Two flat legs run back from a stacker's chassis under the pallet. Each is 120 mm wide and 50 mm deep and joins the rear face of a cross beam. Design the brace that leads a leg's bending moment up into the chassis box; two braces share each leg.

Datum: the line where the box's upright back wall meets the beam's top.

- The beam's top runs 84 mm back from the datum, to the leg's joint.
- The wall rises 230 mm to the underside of a floor plate, which overhangs the wall by 20 mm.
- Wall and floor cover the inner 85 mm of the leg's width.
- Load per leg: 9.8 kN upwards, 872 mm behind the joint, so 8.5 kN·m at worst. Every pallet is one load cycle.
- The lift carriage passes 91 mm behind the wall, and 10 mm outboard of the wall's end.
- 1,200 a year.

Every pallet loads this joint, so the welds' ends matter more than plain strength. I use 25 mm S355, cut by laser and tumbled, and weld it right through to beam, wall and floor, on ground bevels that aren't drawn.

The upright part is 20 mm deep, which is the floor's overhang, so its top is welded over its full depth. At the foot it widens in a 60 mm radius and sweeps back into a toe only 3 mm high. A blunt end would stop the stiffness suddenly, and a crack would start there. The toe ends 78 mm behind the wall, 6 mm short of the leg's joint, so the two welds don't meet. Its weld is ground to a run-out.

Two 25 mm plates fit within the 85 mm that wall and floor cover. I estimate that a rated pallet changes the stress by 50 to 80 MPa above the welds, but by 105 MPa just behind the toes, as in the leg's own root. The welds' ends have to bear those 105 MPa at every pallet. At worst, 8.5 kN·m on the leg's section modulus of 50,000 mm³ give 170 MPa in its root, about half the yield strength. A load test has to confirm these stresses.

The part in build123d (millimetres):

```python
"""Leg gusset. Its toe sweeps out thin, and the weld there is ground to a run-out.

x runs back, y up and z through the plate. The brief's datum lies at x = 384, y = 78. The weld bevels aren't drawn.
"""

from build123d import *

RAIL_FRONT = 265
RAIL_DEPTH = 130
RAIL_BACK = RAIL_FRONT + RAIL_DEPTH
CLEARANCE = 28
LEG_H = 50
BEAM_Y = RAIL_BACK + 3
BEAM_W = 70
LEG_START = BEAM_Y + BEAM_W
BEAM_TOP = CLEARANCE + LEG_H
WELL_BACK_Y = 372
FLOOR_BACK = 404
GUSSET_T = 25
PLATE_T = 12
DRIVE_PLATE_Z = 330
DRIVE_SHIM_T = 2
FLOOR_T = 20
BAY_FLOOR = DRIVE_PLATE_Z - DRIVE_SHIM_T
FLOOR_Z = BAY_FLOOR - FLOOR_T
ADD = Mode.ADD


def pad(sketch, start, end, plane=Plane.XY, mode=ADD):
    """A sketch laid on a plane and extruded from start to end along its normal."""
    extrude(plane.offset(start) * sketch, amount=end - start, dir=plane.z_dir, mode=mode)


def outline(corners):
    """A polygon; a corner's third number is its radius."""
    turning = sum(a[0] * b[1] - a[1] * b[0] for a, b in zip(corners, corners[1:] + corners[:1]))
    with BuildSketch() as sketch:
        Polygon(*[c[:2] for c in corners[::1 if turning > 0 else -1]], align=None)
        for x, y, radius in (c for c in corners if len(c) == 3):
            fillet(sketch.vertices().sort_by_distance((x, y, 0))[0], radius)
    return sketch.sketch


front, toe = WELL_BACK_Y + PLATE_T, LEG_START - 6
with BuildPart() as gusset:
    pad(outline([(front, BEAM_TOP), (toe, BEAM_TOP), (toe, BEAM_TOP + 3), (FLOOR_BACK, BEAM_TOP + 24, 60), (FLOOR_BACK, FLOOR_Z), (front, FLOOR_Z)]), 0, GUSSET_T)

result = gusset.part
```
